Where a surgical tool's flexible stem enters its housing, something must hold it straight and pass on push and twist. Design that piece.

Datum: the housing's nose, z back into it. The stem is 8 mm across and ends at z = 12; it is to be bonded in. Behind it a bundle of thin rod guides, within 6.2 mm, runs on past z = 60. An aluminium plate from z = 56 to 60, with a 14 mm bore, carries the load. The nose's opening is 14.4 mm across and only needs to be filled.

Loads are 160 N along the stem and 1 N m about it. The tool is flushed and steam-sterilised after each operation. Three in each system, 120 a year.

Push and twist have to travel from a bonded joint at the nose to a plate 56 mm further back. A stiff tube does both jobs, and also shields the rod guides on the way. Stainless 304 stands the steam.

The bore is 8.1 mm, which leaves the adhesive 0.05 mm all round. The tube begins 6 mm in front of the nose, so the stem sits 18 mm deep. 1 N m then shears the bond with 1,000/(π × 8.1² × 18/2) = 0.5 MPa.

The outside is 14.04 mm: a 0.04 mm press in the plate's bore, with a small chamfer at the back to start it. The same diameter passes the nose's 14.4 mm opening with 0.18 mm to spare. The front end tapers to 12 mm over 2 mm. Everything is round, so the piece is turned and drilled in two set-ups.

The part in OpenSCAD (millimetres):

```openscad
// Stem tube.

$fn = 96;

STEM_DS = [10, 8, 8, 8];
FRONT_PLATE_Z = 56;

PLATE_T = 4;
d = STEM_DS[1];

// Revolves a profile of (radius, z) about z.
module turned(points) {
    rotate_extrude() polygon(points);
}

turned([
    [d / 2 + 0.05, -6],
    [6, -6],
    [7.02, -4],
    [7.02, FRONT_PLATE_Z + PLATE_T - 0.3],
    [6.72, FRONT_PLATE_Z + PLATE_T],
    [d / 2 + 0.05, FRONT_PLATE_Z + PLATE_T]
]);
```
